A motor's holding brake has a ring-shaped coil of 630 turns of 0.56 mm enamelled wire, run on 24 V. It sits in a slot in a steel body. Two of this part, joined end to end, form the spool it is wound on, and keep the wire off the steel.

The slot is the datum: radii 47 to 63, 21 deep, open at the front. A steel plate closes on the body's front face, so nothing may stand out of the slot. The leads leave outward through a gap in the slot's outer wall.

Expect 120 °C and more inside the coil. The spool is bonded in place and doesn't move. Copper space is precious: keep the walls thin. 12,000 pieces a year.

Two identical halves need one mould and no slides, since each is just a flange with half a sleeve. They are injection moulded in flame-retardant PBT-GF30, which insulates and keeps its shape when hot.

Each half is 10 high. The pair takes 20 of the slot's 21 and leaves 1 clear of the moving plate.

Walls are 1.5 thick. The sleeve clears the slot's inner wall by 0.1 and has 1° of draft. The flange reaches radius 62.8, which is 0.2 short of the outer wall. A small fillet joins flange and sleeve, and the corner behind it is rounded to match.

The gate leaves a stub that could jam against the steel. It therefore sits on a flat cut across the flange's rim, 0.8 from the slot's wall.

The model, in CadQuery:

```python
"""Brake bobbin. Half of the brake coil's former. A flat on its rim keeps the gate's stub clear of the window's wall."""

import math
import cadquery as cq

DRAFT = 1.0
WINDOW_R = (47, 63)
WINDOW_L = 21
BOBBIN_T = 1.5


def slope(length, angle=DRAFT):
    return length * math.tan(math.radians(angle))


BOBBIN_H = (WINDOW_L - 1) / 2
WINDING_R = (WINDOW_R[0] + 0.1 + slope(BOBBIN_H) + BOBBIN_T, WINDOW_R[1] - 0.8)

bore, lean, rim = WINDOW_R[0] + 0.1, slope(BOBBIN_H), WINDOW_R[1] - 0.2

# Half a section, as (radius, z), to revolve about z.
profile = (
    cq.Sketch()
    .polygon([
        (bore + lean, 0),
        (rim, 0),
        (rim, BOBBIN_T),
        (WINDING_R[0], BOBBIN_T),
        (bore + BOBBIN_T, BOBBIN_H),
        (bore, BOBBIN_H),
        (bore + lean, 0),
    ])
    .vertices(cq.selectors.NearestToPointSelector((WINDING_R[0], BOBBIN_T, 0)))
    .fillet(BOBBIN_T / 2)
    .reset()
    .vertices(cq.selectors.NearestToPointSelector((bore + lean, 0, 0)))
    .fillet(1.5 * BOBBIN_T)
    .reset()
)

bobbin = cq.Workplane("XZ").placeSketch(profile).revolve(360, (0, 0, 0), (0, 1, 0))
flat = cq.Workplane("YZ").workplane(offset=WINDING_R[1]).rect(2 * rim, 4 * BOBBIN_T).extrude(BOBBIN_T)

result = bobbin.cut(flat)
```
